The wheels of a small indoor robot each carry nine free rollers. Design the gripping sleeve that touches the floor.

It sits on a nylon core 26.4 mm long, 8.6 mm across in the middle and tapering straight to 7.8 mm at both ends. The core's axis passes 24.1 mm from the wheel's axle and is skewed 45 degrees to it. As the wheel turns, the floor should see a circle of 60 mm diameter, without bumps.

The hub leaves a space round the roller that is 15.2 mm across at the middle and narrows to 9.6 mm at 13.8 mm from it. One roller may carry 9 N, on dry, hard floors. The sleeve must neither creep along its core nor turn on it. It must not mark the floor. Quantity: 72,000 a year.

At 72,000 a year, pushing sleeves on by hand is out, and a loose sleeve could creep. I mould the tyre in TPE straight over the core. The core is thickest in the middle, so the tyre is locked along it in both directions, and the bond keeps it from turning. The grade must be one that bonds to nylon and does not mark.

The middle diameter follows from the wheel: 60 - 2 x 24.1 = 11.8 mm. Toward its ends a skewed roller moves away from the wheel's centre, so it must get thinner to stay on the 60 mm circle. An arc down to 9.05 mm at the ends does that.

The tyre is 24.4 mm long and leaves 1 mm of core bare at each end. There it clears the hub by about 0.6 mm all round. Its wall is 1.6 mm in the middle and 0.6 mm at the ends, which are therefore the first places to watch for wear.

The model, in CadQuery:

```python
"""Roller tyre."""

import cadquery as cq

ROLLER_D = 11.8
TYRE_LENGTH, TYRE_END_D = 24.4, 9.05  # its crown follows the wheel's circle
CORE_D = 8.6
CORE_END_D = 7.8
CORE_LENGTH = 26.4

end = TYRE_LENGTH / 2
bore = (CORE_D - (CORE_D - CORE_END_D) * TYRE_LENGTH / CORE_LENGTH) / 2
tyre = (
    cq.Workplane("XZ")
    .moveTo(TYRE_END_D / 2, -end)
    .threePointArc((ROLLER_D / 2, 0), (TYRE_END_D / 2, end))
    .lineTo(bore, end)
    .lineTo(CORE_D / 2, 0)
    .lineTo(bore, -end)
    .close()
    .revolve(360, (0, 0, 0), (0, 1, 0))
)

result = tyre
```
